Fresh air enters our drying oven low in the chamber's back wall and has to reach the middle of the fan, otherwise it just drifts into the chamber cold. Please design the channel that takes it there.

Measure from the fan's axis and the wall's front face. The inlet is a tube of 33 mm bore, centred 242 mm below the axis. The chamber's floor is 265 mm below. The fan wheel is 170 mm across and its rear face turns 17 mm in front of the wall; its middle is a plate of 40 mm radius, with open arms beyond. The shaft passes the wall in a 14 mm sleeve. Heater rings cross in front of the wall, nearest surface 24.7 mm away.

The wall is 1 mm 304 and can be welded. Air reaches 300 °C and is moist. One per oven, 1,500 a year.

The wall can serve as one side of the channel, so the duct is only a hat of 1 mm 304: laser cut, four folds, two 12 mm feet welded to the wall. The same steel as the wall grows with it and doesn't rust in moist air.

The fan sets the depth. At 11 mm outside, the duct leaves 6 mm to the turning wheel and nearly 14 mm to the heater. To make up for the shallow depth it is 60 mm wide. The passage is then about 58 × 10 = 580 mm², still only two thirds of the tube's 855 mm², so the duct and not the tube limits the fresh air.

It is 234 mm long. The lower end stops half a millimetre above the chamber's floor, which closes it without an end cap. The upper end is open 30 mm below the axis, behind the wheel's middle and clear of the shaft's sleeve.

The part in OpenSCAD (millimetres):

```openscad
// Inlet duct. Its origin is the middle of its outer face, 147.5 mm below the fan's axis
// and 11 mm in front of the wall; y points up and z away from the wall.

$fn = 96;

T = 1;
CHAMBER_H = 530;

w = 60;
h = CHAMBER_H / 2 - 31;
height = 11;
lip = 12;  // width of the outward lips

// Points of an arc about c, from angle a to angle b.
function arc(c, r, a, b, n = $fn / 4) =
    [for (i = [0 : n]) let (q = a + (b - a) * i / n) c + r * [cos(q), sin(q)]];

// A sheet w x h with its outer face on z = 0, walls toward -z and lips outward.
// Its bends have an inside radius of t.
module tray(w, h, height, lip, t = T) {
    top = [w / 2 - 2 * t, -2 * t];
    foot = [w / 2 + t, 2 * t - height];
    right = concat(
        arc(top, 2 * t, 90, 0),
        arc(foot, t, 180, 270),
        [[w / 2 + lip, t - height], [w / 2 + lip, -height]],
        arc(foot, 2 * t, 270, 180),
        arc(top, t, 0, 90)
    );
    left = [for (i = [len(right) - 1 : -1 : 0]) [-right[i].x, right[i].y]];

    rotate([90, 0, 0])
        linear_extrude(h, center = true)
            polygon(concat(right, left));
}

tray(w, h, height, lip);
```
